Two upright 25 h6 steel columns of a tool stand need tying together high up, at a height set during assembly. Take the point midway between them as datum: they stand at x ±75 mm, y 0, and a 3 mm rope with a 16 mm eye already swaged on hangs at x 40, y 0 and must pass freely. A bracket stands on top and is held by two M5 screws at x 56.5, y ±13, which enter 9.5 mm. Tool reaction bends the columns in opposite directions in y, which twists the tie about the x axis with up to 107 N m, and a stop collar under it on the front column strikes upwards with 2.4 kN. The yearly need is 150.

The tie must grip both columns at any height and resist twisting, yet let a rope through right beside one of them. I mill it from 6061-T6 flat bar, 200 x 40 x 25 mm, and bore both 25.03 mm holes in one set-up so that the pitch matches the columns' feet.

Each end is slit by 2 mm and closed by an M6 screw. At 8 kN of preload that grips with 8 x 2π x 0.1 = 5 kN, twice the collar's blow.

The rope's way is a 16 mm notch open to one side, because the swaged eye could not be threaded through a small hole. It leaves at least 2.5 mm round the rope. The notch is also the weak section: 15 x 25 mm remain, and 107 N m gives 107,000 / (0.235 x 25 x 15²) = 81 MPa in shear. That is safe once, but needs a life test. The M5 threads are 11 mm deep.

The model, in build123d:

```python
"""Bridge."""

import math
from build123d import *

PITCH = {3: 0.5, 4: 0.7, 5: 0.8, 6: 1.0, 8: 1.25, 10: 1.5}  # ISO 261 coarse
TAP_DRILL = {4: 3.3, 5: 4.2, 6: 5.0, 8: 6.8, 10: 8.5}
CLEARANCE = {4: 4.5, 5: 5.5, 6: 6.6, 8: 9.0, 10: 11.0}  # ISO 273 medium
COUNTERBORE = {4: (8, 5), 5: (10, 5.5), 6: (11, 6.5), 8: (15, 9)}  # diameter and depth for ISO 4762 heads
DRILL_ANGLE = 140
DRILL_PAST = 3  # pitches of drilled hole under a blind thread
EDGE = 0.5  # lead-in of seats, break of edges
COLUMN_PITCH = 150
COLUMN_SEAT = 25.03  # slip fit on the columns
BRIDGE_L = 200
BRIDGE_W = 40
BRIDGE_T = 25
BRIDGE_CORNER = 1
SLIT = 2
CLAMP_X = 92.5
NOTCH_X, NOTCH_W, NOTCH_END, NOTCH_R = 44, 16, 5, 5  # the rope's way through the bridge
BRIDGE_THREAD = 11  # for the bracket on top
NOSE_X = 60
RIB_X = -3.5
FOOT_SCREW_PITCH = 26  # between the bracket's two M5 screws
UP = (Align.CENTER, Align.CENTER, Align.MIN)
DOWN = (Align.CENTER, Align.CENTER, Align.MAX)
FAR = (-90, 0, 0)
BELOW = (180, 0, 0)


def drill_point(d):
    return d / 2 / math.tan(math.radians(DRILL_ANGLE / 2))


def plain_hole(d, depth):
    """A flat-ended hole under the current locations."""
    Cylinder(d / 2, depth, align=DOWN, mode=Mode.SUBTRACT)


def drilled_hole(d, depth):
    """A blind hole that ends in the drill's point."""
    plain_hole(d, depth)
    with Locations((0, 0, -depth)):
        Cone(0, d / 2, drill_point(d), align=DOWN, mode=Mode.SUBTRACT)


def tapped_hole(size, depth):
    """A blind thread, drawn at its major diameter, with the core hole under it."""
    plain_hole(size, depth)
    drilled_hole(TAP_DRILL[size], depth + DRILL_PAST * PITCH[size])


def lead_in(d, size=EDGE):
    Cone(d / 2, d / 2 + size, size, align=DOWN, mode=Mode.SUBTRACT)


def cap_screw_hole(size, depth):
    plain_hole(CLEARANCE[size], depth)
    plain_hole(*COUNTERBORE[size])


FOOT_SCREWS = [(RIB_X, side * FOOT_SCREW_PITCH / 2) for side in (-1, 1)]

with BuildPart() as bridge:
    with BuildSketch() as plan:
        Rectangle(BRIDGE_L, BRIDGE_W)
        chamfer(plan.vertices(), BRIDGE_CORNER)
        with Locations((NOTCH_X, NOTCH_END)):
            RectangleRounded(NOTCH_W, BRIDGE_W, NOTCH_R, align=(Align.CENTER, Align.MAX), mode=Mode.SUBTRACT)
    extrude(amount=BRIDGE_T)
    chamfer(bridge.edges().filter_by(Plane.XY), EDGE)
    with Locations(Location((0, 0, BRIDGE_T)), Location((0, 0, 0), BELOW)):
        with GridLocations(COLUMN_PITCH, 0, 2, 1):
            plain_hole(COLUMN_SEAT, BRIDGE_T)
            lead_in(COLUMN_SEAT)
    with GridLocations(BRIDGE_L, 0, 2, 1):
        Box(BRIDGE_L - COLUMN_PITCH, SLIT, BRIDGE_T, align=UP, mode=Mode.SUBTRACT)
    with Locations(Location((0, BRIDGE_W / 2, BRIDGE_T / 2), FAR)):
        with GridLocations(2 * CLAMP_X, 0, 2, 1):
            cap_screw_hole(6, BRIDGE_W / 2)
            plain_hole(6, BRIDGE_W)
    with Locations(*[(NOSE_X + x, y, BRIDGE_T) for x, y in FOOT_SCREWS]):
        tapped_hole(5, BRIDGE_THREAD)

result = bridge.part
```
